This pin joins a balancer's rod eye to the crank of a robot's lower arm, and passes up to 27.5 kN between them. The eye is 40 mm wide and runs on two needle bearings without inner rings, for a 40 mm shaft. Take the eye's middle as datum.

The crank is a fork in the iron casting: its inner faces lie 24 mm either side. The outer lug is 36 mm thick and open to the fitter. The inner lug is 34 mm thick and can't be reached from behind. Both bores will be cut to suit your pin. A washer screwed to the outer face, beside the bore, will keep the pin in. The eye swings with every shoulder move. The pin must go in, and come out years later, from the outer side only. 200 a year.

The needles run straight on the pin, so its surface has to be as hard as a bearing ring. I use 16MnCr5, turned, case hardened and ground on all three diameters.

Fitting from one side calls for steps: 36 mm in the inner lug, 40 mm under the needles and 42 mm in the outer lug, the two seats ground 0.03 mm under for a push fit by hand. Each part of the pin passes freely through the bores ahead of its own. The inner seat is 28 mm deep, the outer one fills its 36 mm lug, and the pin is 112 mm long.

Taken as a beam resting in the middle of each seat, it sees about 410 N m at the eye. On 6,283 mm³ that is 65 MPa.

An M12 thread in the outer end takes a puller. It is left unhardened.

The part in FreeCAD (millimetres):

```python
"""Crank pin. z runs outward along its axis: the eye's middle is at z = 190, the pin's outer end at 250."""

import math
import FreeCAD as App
import Part
from FreeCAD import Vector

SLIP = 0.03
PITCH = 1.75  # M12
NEEDLE_BEARING_BORE = 40  # shaft diameter, inside the needles
PIN_D = NEEDLE_BEARING_BORE
CRANK_SLOT, CRANK_FACE = (166, 214), 250


def revolved(points):
    """A solid of revolution about z; a point is (radius, height)."""
    outline = [Vector(r, 0, z) for r, z in points]
    face = Part.Face(Part.makePolygon(outline + outline[:1]))
    return face.revolve(Vector(0, 0, 0), Vector(0, 0, 1), 360)


# turned steps, with their chamfer
edge = 0.5
r1, r2, r3 = (PIN_D - 4 - SLIP) / 2, PIN_D / 2, (PIN_D + 2 - SLIP) / 2
z0, z1, z2, z3 = CRANK_SLOT[0] - 28, CRANK_SLOT[0] + 2, CRANK_SLOT[1], CRANK_FACE
piece = revolved([
    (0, z0),
    (r1 - edge, z0), (r1, z0 + edge), (r1, z1),
    (r2 - edge, z1), (r2, z1 + edge), (r2, z2),
    (r3 - edge, z2), (r3, z2 + edge), (r3, z3 - edge), (r3 - edge, z3),
    (0, z3),
])

# puller thread
r, depth, point = 12 / 2, 18, 140  # point: the drill's angle
cone = math.tan(math.radians(90 - point / 2))
core, floor = r - PITCH / 2, depth + 3 * PITCH
thread = revolved([
    (0, 3), (r, 3), (r, -depth), (core, -depth), (core, -floor), (0, -floor - core * cone),
])
thread.translate(Vector(0, 0, CRANK_FACE))

result = piece.cut(thread)
Part.show(result)
```
